On our greenhouse vehicle the deck's front edge gets knocked by crates and knees, on either side of the control box. Design a small guard for that edge. Two per vehicle, 60 a year.

Take the deck's existing hole as datum: 4.5 mm, over an M4 thread, 7.5 mm behind the edge. The deck is 3 mm aluminium with a flat top. Along the edge, the control box's base begins 48 mm to one side, and the deck's rounded corner 39 mm to the other.

The guard carries nothing, but people brush past it, so it must not catch clothing. It gets wet with crop chemicals and is hosed down.

A guard for an edge has to stand a little proud of it. This one is a flat pad, 18 mm wide and centred on the screw, so it reaches 9 mm forward and covers the edge by 1.5 mm. Its 68 mm length leaves 14 mm to the control box's base and 5 mm to the start of the corner.

PA12 takes knocks without denting and does not rust. Sixty a year would not pay for a mould, so the pads are printed from nylon powder, tumbled smooth and painted.

The thickness follows from the screw. An M4 countersink is 9 mm across and 2.25 deep, and 4 mm leaves 1.75 mm under the head. The head then lies flush. The top edges are rounded 2 mm and the corners 5 mm, so nothing snags as long as the pad lies straight.

The screw alone does not keep it straight. With 1000 N in the screw, friction of 0.2 at a radius of about 5 mm holds 1 N m, and 30 N at the pad's end, 34 mm out, overcomes that. Turned square to the edge, the pad would stand out 26.5 mm and catch clothing. So it is also bonded to the deck with MS polymer adhesive over the 68 x 16.5 mm of its underside behind the deck's edge, which is left unpainted and degreased. The deck's designer is asked to keep the paint off the same area round each of the two holes, and it is degreased too. The screw presses the pad down while the adhesive sets, and what squeezes out is wiped off. A 200 N knock at the end then puts about 0.7 MPa on the bond, and such an adhesive holds 1.5 MPa or more.

CAD program (build123d, mm):

```python
"""Deck clip. Guards the deck's front edge beside the box."""

from collections import namedtuple
from build123d import *

UP = (0, 0, 1)
DOWN = (0, 0, -1)
ADD, CUT = Mode.ADD, Mode.SUBTRACT
CLEAR = {3: 3.4, 4: 4.5, 5: 5.5, 6: 6.6, 8: 9.0}
SINK = 2.24  # head of ISO 10642 over its thread
Bore = namedtuple("Bore", "at way d depth tap tap_depth sink", defaults=(0, 0, 0))


def sunk(points, way, screw, depth):
    return [Bore(p, way, CLEAR[screw], depth, sink=round(SINK * screw, 1)) for p in points]


CLIP_L, CLIP_W, CLIP_T = 68, 18, 4


def turned(profile, at=(0, 0, 0), way=UP, mode=ADD):
    """A profile of (diameter, z), revolved about way."""
    frame = Plane(at, z_dir=way)
    with BuildSketch(Plane(at, x_dir=frame.x_dir, z_dir=-frame.y_dir)) as half:
        Polygon(*[(d / 2, z) for d, z in profile], align=None)
    revolve(half.sketch, Axis(at, way), mode=mode)


def drill(holes):
    for h in holes:
        profile = [(0, 0), (h.sink, 0), (h.d, (h.sink - h.d) / 2)] if h.sink else [(0, 0), (h.tap or h.d, 0)]
        if h.tap:
            profile += [(h.tap, h.tap_depth)]
        if h.tap and h.depth > h.tap_depth:
            profile += [(h.d, h.tap_depth), (h.d, h.depth), (0, h.depth + 0.3 * h.d)]
        else:
            profile += [(h.d, h.depth)] * (not h.tap) + [(0, h.depth)]
        turned(profile, h.at, h.way, CUT)


# Screwed and bonded, so that it cannot turn: the underside stays unpainted behind the deck's edge, for MS polymer adhesive
with BuildPart() as clip:
    with BuildSketch():
        RectangleRounded(CLIP_L, CLIP_W, 5)
    extrude(amount=CLIP_T)
    fillet(clip.edges().group_by(Axis.Z)[-1], 2)
    drill(sunk([(0, 0, CLIP_T)], DOWN, 4, CLIP_T))

result = clip.part
```
